The connector panel at the back of a robot's base needs a seal against dust and splashes. Behind it are plugs and a small battery board, so the panel comes off every few years and the seal should survive that.

From the panel's centre: the panel is 160 x 152 mm, stiff steel 4.76 mm thick, with 5 mm corner radii. The base's window behind it is 132 x 124 mm, also with 5 mm corners, in a flat painted casting. Four M5 screws sit on a 146 x 138 mm rectangle. Round each goes a steel spacer ring, 9 mm outside and 1.6 mm high, that carries the screw's clamping force from panel to casting. Grease from a drain fitting in the panel may get on the seal.

200 a year.

With the spacers setting the gap at 1.6 mm, thickness is the real choice. A 2 mm sheet is squeezed by 0.4 mm, a fifth. That presses it into the unevenness of a painted casting, but not so hard that it takes a lasting set, so it can be used again.

I choose NBR because grease doesn't swell it much, and I take it as soft closed-cell sponge, not as solid rubber. Solid sheet would need 1 MPa or more for that squeeze, 14 N on each millimetre of the rim, and the panel would bow between its corner screws and lose most of the squeeze halfway. Sponge needs about 0.05 MPa, some 400 N in all, which hardly bows the panel. It must be free of PVC, which gives off acid under a laser. It is laser-cut from flat sheet: at 200 a year a moulded seal or a cutting die would have to earn back its tool.

The outline follows the panel, 160 x 152 mm, and the opening follows the window, 132 x 124 mm, which leaves a rim 14 mm wide all round. The four holes are 9 mm, so that each spacer sits snugly in the rubber and the gasket holds them in place while the panel is offered up. They lie in the rim's corners, with 2.5 mm of rubber to the outer edges and 7.5 mm to the window, so the seal runs unbroken inside the screws.

The part in CadQuery (millimetres):

```python
"""Panel gasket."""

import cadquery as cq

CAST_R = 5
PANEL = (160, 152)
PANEL_WINDOW = (132, 124)
PANEL_SCREWS = (146, 138)
GASKET = 2
GASKET_SPACER = (5.3, 9, 1.6)  # stops the gasket's squeeze at a fifth


def flat_plate(size, thickness, corner):
    return cq.Workplane("XY").rect(*size).extrude(thickness).edges("|Z").fillet(corner)


gasket = (
    flat_plate(PANEL, GASKET, 5)
    .faces(">Z")
    .workplane(origin=(0, 0, GASKET))
    .rarray(*PANEL_SCREWS, 2, 2)
    .hole(GASKET_SPACER[1])
    .cut(flat_plate(PANEL_WINDOW, GASKET, CAST_R))
)

result = gasket
```
